The rotor of a drone's outrunner motor turns on a short shaft in two ball bearings. Heights are from the motor's mounting face.

- Bearings: 15 mm bore, at 4 to 11 mm and 24 to 31 mm. They are already pressed into their housing when the shaft goes in, and no fitting force may pass through the balls.
- The rotor's aluminium end cap has a 15 mm bore from 31 to 47 mm and must stay fixed on the shaft.
- The propeller's hub sits on the cap at 47 mm and is centred by a 17 mm bore.
- An M5 screw with a 2 mm thick washer, 18 mm across, closes the lower end and clamps both inner rings against the cap. A spacer with a 15.1 mm bore fills the shaft's length between the rings, from 11 to 24 mm, and keeps this force off the balls.
- The propeller pulls upward with up to 150 N. Its torque goes straight into the cap.
- Chemical mist reaches the ends.
- 6,000 a year.

Each length of this shaft has its own fit, so I turn it from bar and grind the seats. 303 stainless cuts freely and needs no coating, which would spoil those fits.

From 4.5 to 31 mm the diameter is 14.99 mm, which slides through the bearings by hand. It then rises over 1 mm to 15.04 mm, a press fit over the upper 15 mm of the cap's bore.

A head 3 mm high sits on top of the cap. Pulled upward, the cap pushes on this head and not only on its press fit, and the pull runs down the shaft to the end washer. At 150 N the hollow lower end sees about 1 MPa, so the bearings set the diameter, not strength. The head measures 16.94 mm and also centres the propeller.

The lower end stops 0.5 mm inside the bearing's face. The washer therefore clamps the rings and never bottoms on the shaft. The M5 thread is 11 mm deep.

The part in CadQuery (millimetres):

```python
"""Motor shaft."""

import cadquery as cq

TOWER_H = 31
BELL_BOSS_TOP = 47
SHAFT_HEAD_D, SHAFT_HEAD_PLAY, SHAFT_HEAD_H, SHAFT_END = 17, 0.06, 3, 4.5
SHAFT_FIT, SHAFT_PRESS = 14.99, 15.04  # g5, to slide through the bearings, and tight in the bell
SHAFT_TAP = 11
SHAFT_DRILL = 15

fit, press, head = SHAFT_FIT / 2, SHAFT_PRESS / 2, (SHAFT_HEAD_D - SHAFT_HEAD_PLAY) / 2
shaft = (
    cq.Workplane("XZ")
    .polyline([(0, SHAFT_END), (fit - 0.4, SHAFT_END), (fit, SHAFT_END + 0.4), (fit, TOWER_H), (press, TOWER_H + 1), (press, BELL_BOSS_TOP), (head, BELL_BOSS_TOP),
               (head, BELL_BOSS_TOP + SHAFT_HEAD_H - 0.5), (head - 0.5, BELL_BOSS_TOP + SHAFT_HEAD_H), (0, BELL_BOSS_TOP + SHAFT_HEAD_H)])
    .close()
    .revolve(360, (0, 0, 0), (0, 1, 0))
)

# M5, and its tap drill
end = cq.Workplane("XY", origin=(0, 0, SHAFT_END))
shaft = shaft.cut(end.circle(2.5).extrude(SHAFT_TAP)).cut(end.circle(2.1).extrude(SHAFT_DRILL))

result = shaft
```
